A small air piston must stay tight and move without stick-slip, or a 1 µL dose is lost. Design the sealing element that touches it.

The piston is ground steel, 3.99 mm across, with 20 mm of stroke at 12 mm/s. Datum is the top face of the barrel it enters, 10.8 mm across. In that face is a recess, 8 mm across and 3 mm deep, whose mouth flares to 8.7 mm. It holds a greased O-ring, 5.5 x 1.5 mm, that goes in before your part and is to press it inward. The recess floor is chamfered from 5.4 mm down to the 4.2 mm bore.

From above, a steel disc with a 4.6 mm hole presses down with 15 to 32 N. There must be no end play, whatever the tolerances. Yearly need: 300.

Smooth travel decides the material: PTFE has little difference between static and sliding friction. It has no spring of its own, so the O-ring supplies the force.

The lip is a thin tube, 3.97 mm inside and 5.5 mm outside. It starts 0.02 mm tight on the piston. Between lip and recess the ring has 1.25 mm, so its 1.5 mm cord is squeezed by 0.25 mm and keeps pressing as the lip wears.

A flange, 10.6 mm across and 1 mm thick, lies on the barrel's face, where the disc clamps it. The lip reaches 3 mm down, but its tapered nose stands over the chamfer and touches nothing. The flange alone sets the height, so there is no end play.

The nose tapers at 20° over 0.9 mm, 0.33 mm a side, with rounded edges, so it enters the ring without shaving it. A 0.4 mm chamfer at the top guides the piston. PTFE is turned from rod.

The part in FreeCAD (millimetres):

```python
"""Seal sleeve. A PTFE lip that an O-ring presses onto the piston; its tapered nose enters the ring, which has a film of silicone grease.

z points up from the nose's end; the barrel's top face, the datum, is at z = 3."""

import math
import FreeCAD as App
import Part
from FreeCAD import Vector

FIT, LEAD_IN = 0.02, 0.4  # reamed over or under size; chamfer at a seat's mouth
PLAY = 0.1
BARREL_NECK = 10.8
SEAL_RING = (5.5, 1.5)
SEAL_GLAND = (8, 3)
SEAL_FLANGE = (BARREL_NECK - 2 * PLAY, 1)
PISTON_D = 4
SEAL_BORE = PISTON_D - 1.5 * FIT
SEAL_LEAD_L, SEAL_LEAD_ANGLE, SEAL_LEAD_ROUNDS = 0.9, 20, (0.2, 1)  # the O-ring's lead-ins, ISO 3601-2; radii at the sleeve's nose and at the cone's end
SEAL_LEAD = SEAL_LEAD_L * math.tan(math.radians(SEAL_LEAD_ANGLE))  # a side: more than the ring's squeeze


def outline(*corners):
    """A face in the XZ plane from corners (x, z), or (x, z, radius) where they are round."""
    points = [Vector(corner[0], 0, corner[1]) for corner in corners]
    bends = []  # each corner's points: one where it is sharp, an arc's three where it is round
    for i, corner in enumerate(corners):
        point = points[i]
        if len(corner) == 3:
            radius = corner[2]
            back = (points[i - 1] - point).normalize()
            ahead = (points[(i + 1) % len(points)] - point).normalize()
            half = back.getAngle(ahead) / 2
            setback = radius / math.tan(half)
            middle = point + (back + ahead).normalize() * (radius / math.sin(half) - radius)
            bends.append((point + back * setback, middle, point + ahead * setback))
        else:
            bends.append((point,))
    edges = []
    for i, bend in enumerate(bends):
        edges.append(Part.LineSegment(bends[i - 1][-1], bend[0]).toShape())
        if len(bend) == 3:
            edges.append(Part.Arc(*bend).toShape())
    return Part.Face(Part.Wire(edges))


def spin(*corners):
    """A half section (radius, z) revolved about z."""
    return outline(*corners).revolve(Vector(0, 0, 0), Vector(0, 0, 1), 360)


(flange, flange_t), deep, bore, lip, (nose_r, blend_r) = SEAL_FLANGE, SEAL_GLAND[1], SEAL_BORE / 2, SEAL_RING[0] / 2, SEAL_LEAD_ROUNDS
top = deep + flange_t
sleeve = spin((bore, 0), (lip - SEAL_LEAD, 0, nose_r), (lip, SEAL_LEAD_L, blend_r), (lip, deep),
              (flange / 2, deep), (flange / 2, top), (bore + LEAD_IN, top), (bore, top - LEAD_IN))

result = sleeve
Part.show(result)
```
